In a turntable's deck, each rail lies in a channel 155 mm wide, and this part closes one side of the channel between two pockets for rail clips whose openings are 420 mm apart. It stands on the channel's floor and reaches the underside of the 9.5 mm deck plate, 130.5 mm higher, where it supports the plate's edge under a hand truck's wheel of 5 kN; behind it the girder's web is 107.5 mm from the channel's side. Water and grit collect here, and 480 are needed a year.

What is asked for is a prop for the plate's edge and a barrier against grit. A flat rectangle, 420 mm long and 130.5 mm high, does both, with one face flush with the channel.

Load hardly matters: even if 5 kN came down on just 50 mm of length, 9.5 mm of steel would see about 10 MPa. I use the deck plate's own thickness. It leaves an edge broad enough to weld to, and some steel to lose to rust in a wet channel.

S235 is enough. The rectangle is laser cut, because its ends set the pocket openings and its height has to meet floor and plate together. There are no holes or bends. Stitch welds hold it, which keeps heat and distortion out of a long, thin deck. Along the floor they are fillets. At the top the wall is flush with the plate's edge and the space behind is already closed, so there they are beads laid on the flush seam from the channel. The plate rests on the wall, which takes a wheel's load by contact; the beads keep the plate's edge from lifting when the wheel stands just behind the wall. Between the stitches, water and fine grit could still creep into the space behind, which has no drain, so the gaps in both seams are filled with seam sealant before the last coat of paint.

The part in OpenSCAD (millimetres):

```openscad
// Bay wall, drawn lying flat: length along x, height along y from the middle of the lower edge, thickness along z.

$fn = 96;

T10 = 9.53;
CHANNEL_DEPTH = 140;
WALL_H = CHANNEL_DEPTH - T10;
POCKET_NEAR = 450;
POCKET_FAR = 1020;
POCKET_L = 150;
length = POCKET_FAR - POCKET_NEAR - POCKET_L;
height = WALL_H;
thickness = T10;

translate([-length / 2, 0, 0])
    cube([length, height, thickness]);
```
